Please design the oval piston of a gripper's cylinder. Height 0 is the cylinder floor it lands on.

- **Bore:** 78 x 56, R22, with R1 round the floor. Air enters at the side, 1.5 to 4 up. Seal: quad ring, 2.62 cord.
- **Springs:** 48 and 35.8 outside, 38 and 28.2 inside, standing at height 4.5; both need centring.
- **Spacer above:** 21.95 mm pilot, face at height 20, clamped with 48 kN. A 2 mm dowel at (8.25, 0) reaches 3 into you.
- **Screw from below:** M10, head 16 x 10, on a 20 x 2 washer; nothing may stand below height 0. An O-ring 10 x 1.5 on its shank must seal.
- **Magnet posts:** M4 studs 7 long at (±17.5, -23.5), seated at height 20.

Air at 6.5 bar and the springs pull 3.2 kN through the screw at every closed grip, and up to 3.7 kN near open, 12 million times.

Every grip passes through the hub, so its root governs. The hub is 26.5 mm outside and 20.5 inside for the washer, a 3 mm wall. Its root has R1, and the inner spring still seats beside it. The estimated 126 MPa there, with the jaws closed, is close to the fatigue limit; grips nearer open add to it, so it needs testing.

It is milled from 7075-T6 and hard anodised, with 0.2 play all round in the bore. A 49 mm cup centres the outer spring, the hub the inner one. Between cup and seal groove the thinnest wall is 1.2 mm.

A 30 mm foot, 0.5 high, lands on the floor and leaves room for air under the rest. The 2 mm chamfer on the rim clears the floor's radius and leads air down from the inlet.

The screw's counterbore is 12.5 deep, so washer and head stay inside. The shank seal's gland opens toward the head, so the ring goes in with the screw.

CAD program (CadQuery, mm):

```python
"""Piston."""

import math
import cadquery as cq

THREADS = {"M3": (3, 0.5, 2.5), "M4": (4, 0.7, 3.3), "M5": (5, 0.8, 4.2), "M8": (8, 1.25, 6.8), "M10": (10, 1.5, 8.5), "G1/8": (9.728, 0.907, 8.8)}
LEAD = 0.4  # lead-in chamfer of seats and spigots
BORE_L = 78
BORE_W = 56
BORE_R = 22
ROOT_R = 1  # round the cylinder's floor and the piston's hub, which bend at every stroke
PISTON_H, PISTON_PLAY, PISTON_FOOT_D, PISTON_FOOT_H = 20, 0.2, 30, 0.5
PISTON_LEAD = 2  # this chamfer clears the floor's radius, and leads the air from the inlet at the side under the piston
QUAD_DEEP = 2.3
QUAD_GROOVE_W = 3.2
QUAD_Z = 7
HUB_H = 22
CUP_D = 49
CUP_Z = 4.5
PISTON_HUB_D = 26.5  # slim enough that the inner spring seats beside its root radius
PISTON_HOLE = 10.5
PISTON_BORE = 20.5
PISTON_BORE_DEEP = 12.5
PILOT_D = 22
PILOT_H = 2
GLAND_D = 12.3
GLAND_DEEP = 2.4
GLAND_LEAD_L, GLAND_LEAD_ANGLE = 0.8, 30
GLAND_LEAD = GLAND_LEAD_L * math.tan(math.radians(GLAND_LEAD_ANGLE))
DOWEL_D = 2
DOWEL_X = PISTON_HOLE / 2 + 1.5 * DOWEL_D
DOWEL_HOLE, DOWEL_REAMED, DOWEL_PILOT, DOWEL_DRILLED = 2.02, 3.3, 1.8, 3.9
POST_X = 17.5
POST_Y = -23.5
STUD_TAP = (8, 9.5)
POSTS = [(POST_X, POST_Y), (-POST_X, POST_Y)]


def oval(z, height, grow=0.0):
    """The cylinder's bore, grown all round, as a solid that stands at height z."""
    return (
        cq.Workplane("XY", origin=(0, 0, z))
        .rect(BORE_L + 2 * grow, BORE_W + 2 * grow)
        .extrude(height)
        .edges("|Z")
        .fillet(BORE_R + grow)
    )


def drill(d, z, deep, points=((0, 0),)):
    """Cylinders from height z, to cut holes with; a negative depth goes down."""
    return cq.Workplane("XY", origin=(0, 0, z)).pushPoints(points).circle(d / 2).extrude(deep)


def tapped(thread, z, deep, drilled, points):
    major, _, core = THREADS[thread]
    return drill(major, z, -deep, points).union(drill(core, z, -drilled, points))


groove_z = QUAD_Z - QUAD_GROOVE_W / 2
groove = oval(groove_z, QUAD_GROOVE_W).cut(oval(groove_z, QUAD_GROOVE_W, -QUAD_DEEP))

cup = (
    cq.Workplane("XY", origin=(0, 0, CUP_Z))
    .circle(CUP_D / 2)
    .circle(PISTON_HUB_D / 2)
    .extrude(PISTON_H - CUP_Z)
)
hub_root = cq.selectors.BoxSelector(
    (-PISTON_HUB_D / 2 - 1, -PISTON_HUB_D / 2 - 1, CUP_Z - 0.1),
    (PISTON_HUB_D / 2 + 1, PISTON_HUB_D / 2 + 1, CUP_Z + 0.1),
    boundingbox=True,
)

gland_lead = cq.Workplane(
    obj=cq.Solid.makeCone(
        GLAND_D / 2 + GLAND_LEAD, GLAND_D / 2, GLAND_LEAD_L, pnt=cq.Vector(0, 0, PISTON_BORE_DEEP)
    )
)

piston = (
    oval(PISTON_FOOT_H, PISTON_H - PISTON_FOOT_H, -PISTON_PLAY)
    .faces("<Z")
    .edges()
    .chamfer(PISTON_LEAD)
    .union(cq.Workplane("XY").circle(PISTON_FOOT_D / 2).extrude(PISTON_FOOT_H))
    .union(cq.Workplane("XY").circle(PISTON_HUB_D / 2).extrude(HUB_H))
    .cut(groove)
    .cut(cup)
    .edges(hub_root)
    .fillet(ROOT_R)
    .cut(drill(PILOT_D, HUB_H, -PILOT_H))
    .faces(">Z")
    .edges(cq.selectors.RadiusNthSelector(0))
    .chamfer(LEAD)
    .cut(drill(PISTON_HOLE, HUB_H, -HUB_H))
    .cut(drill(DOWEL_HOLE, HUB_H - PILOT_H, -DOWEL_REAMED, [(DOWEL_X, 0)]))
    .cut(drill(DOWEL_PILOT, HUB_H - PILOT_H, -DOWEL_DRILLED, [(DOWEL_X, 0)]))
    .cut(tapped("M4", PISTON_H, *STUD_TAP, POSTS))
    .cut(drill(PISTON_BORE, 0, PISTON_BORE_DEEP))
    .cut(drill(GLAND_D, PISTON_BORE_DEEP, GLAND_DEEP))
    .cut(gland_lead)
)

result = piston
```
